A drone stands on four splayed legs, and this piece fixes one leg under the hub. The datum is the point where the leg's axis meets the underside of the hub's lower plate. An M5 bolt comes straight down through that point and reaches 9 mm below the plate. A 3.1 mm locating hole in the plate lies 9 mm from the bolt, on the side to which the leg leans. The leg is an aluminium tube, 20 mm outside with a 0.7 mm wall, that runs down and outward at 20° from the vertical. Its foot is 324 mm from the datum along the axis. A 3.1 mm hole for a pin runs across the tube 32 mm from the datum along the axis, square to the plane of the splay. A hard landing pushes the foot up with 400 N. The underside of the hub is wet and dirty in use. 120 pieces are needed a year.

The foot stands 111 mm outside the bolt, so a landing tries to lever the socket off the plate. A 30 mm head gives the bolt about 16 mm of lever: 400 × (111 − 16) / 16 = 2.4 kN, which M5 carries. It grips 9 mm of thread, nearly twice its diameter. A 3 mm dowel beside it keeps the leg pointing the right way.

The piece is round about the leg's axis and so is turned from 6061 bar. Only the top face is then milled, at 20°, with thread and dowel hole square to it. An ordinary tap, with 10.5 mm of thread and three pitches of run below it, would need a drill 12.9 mm deep. That stops only 0.2 mm short of the leg's bore, so the drill's point would break through. The drill therefore goes 11.5 mm deep, and a bottoming tap cuts 10 mm of thread: this leaves 1 mm of metal under the point, and full thread for the bolt's 9 mm.

Below the head a 26 mm sleeve takes 29 mm of the leg in a 20.1 mm bore, with room for adhesive. Bending there is 400 × sin 20° × 311 = 42.5 N m, or 38 MPa in the 3 mm wall. A 3 mm cross hole takes a pin as a second hold. It runs square to the plane of the splay, where bending stresses the wall least.

The model, in CadQuery:

```python
"""Leg socket. The origin is the datum, but z runs up along the leg's axis, so the plate lies tilted at 20 degrees; the leg leans toward +x."""

import cadquery as cq

PITCH = {2: 0.4, 2.5: 0.45, 3: 0.5, 4: 0.7, 5: 0.8, 6: 1, 18: 1.5}
DOWEL_D = 3
DOWEL_L = 8
LEG_SPLAY = 20
LEG_D = 20
LEG_SOCKET_D, LEG_SOCKET_L, LEG_HEAD_D, LEG_HEAD_L = 26, 42, 30, 9
LEG_SEAT = 13
LEG_PIN_Z = -32
LEG_DOWEL_X = 9
LEG_TAP, LEG_DRILL = 10, 11.5  # for a bottoming tap: the drill's point stays 1 mm clear of the leg's bore


def half_section(*points):
    """The section of a round piece, as (radius, height), to revolve about Z."""
    return cq.Workplane("XZ").polyline(points).close()


def tapped(d, depth, drill=None):
    """A blind tapped hole from z = 0 downward, with its run of tap drill: three pitches, or as deep as drill."""
    run = cq.Workplane("XY").circle((d - PITCH[d]) / 2).extrude(-(drill or depth + 3 * PITCH[d]))
    return cq.Workplane("XY").circle(d / 2).extrude(-depth).union(run)


def dowel_hole():
    """Reamed from z = 0 downward, with its run of drill."""
    run = cq.Workplane("XY").circle(DOWEL_D / 2 - 0.1).extrude(-DOWEL_L)
    return cq.Workplane("XY").circle(DOWEL_D / 2).extrude(-(DOWEL_L - 1)).union(run)


def in_leg(piece):
    """A piece in the plate's frame, tilted into the leg's."""
    return piece.rotate((0, 0, 0), (0, 1, 0), LEG_SPLAY)


r, bore = LEG_SOCKET_D / 2, LEG_D / 2 + 0.05
socket = (
    half_section((0, LEG_HEAD_L), (LEG_HEAD_D / 2, LEG_HEAD_L), (LEG_HEAD_D / 2, -LEG_HEAD_L), (r, -LEG_HEAD_L - 2), (r, 1 - LEG_SOCKET_L), (r - 1, -LEG_SOCKET_L),
                 (bore + 0.5, -LEG_SOCKET_L), (bore, 0.5 - LEG_SOCKET_L), (bore, -LEG_SEAT), (0, -LEG_SEAT))
    .revolve(360, (0, 0, 0), (0, 1, 0))
    .cut(in_leg(cq.Workplane("XY").box(60, 60, 30, centered=(True, True, False))))
    .cut(in_leg(tapped(5, LEG_TAP, LEG_DRILL)))
    .cut(in_leg(dowel_hole().translate((LEG_DOWEL_X, 0, 0))))
    .cut(cq.Workplane("XZ", origin=(0, 0, LEG_PIN_Z)).circle(3 / 2).extrude(LEG_HEAD_D, both=True))
)

result = socket
```
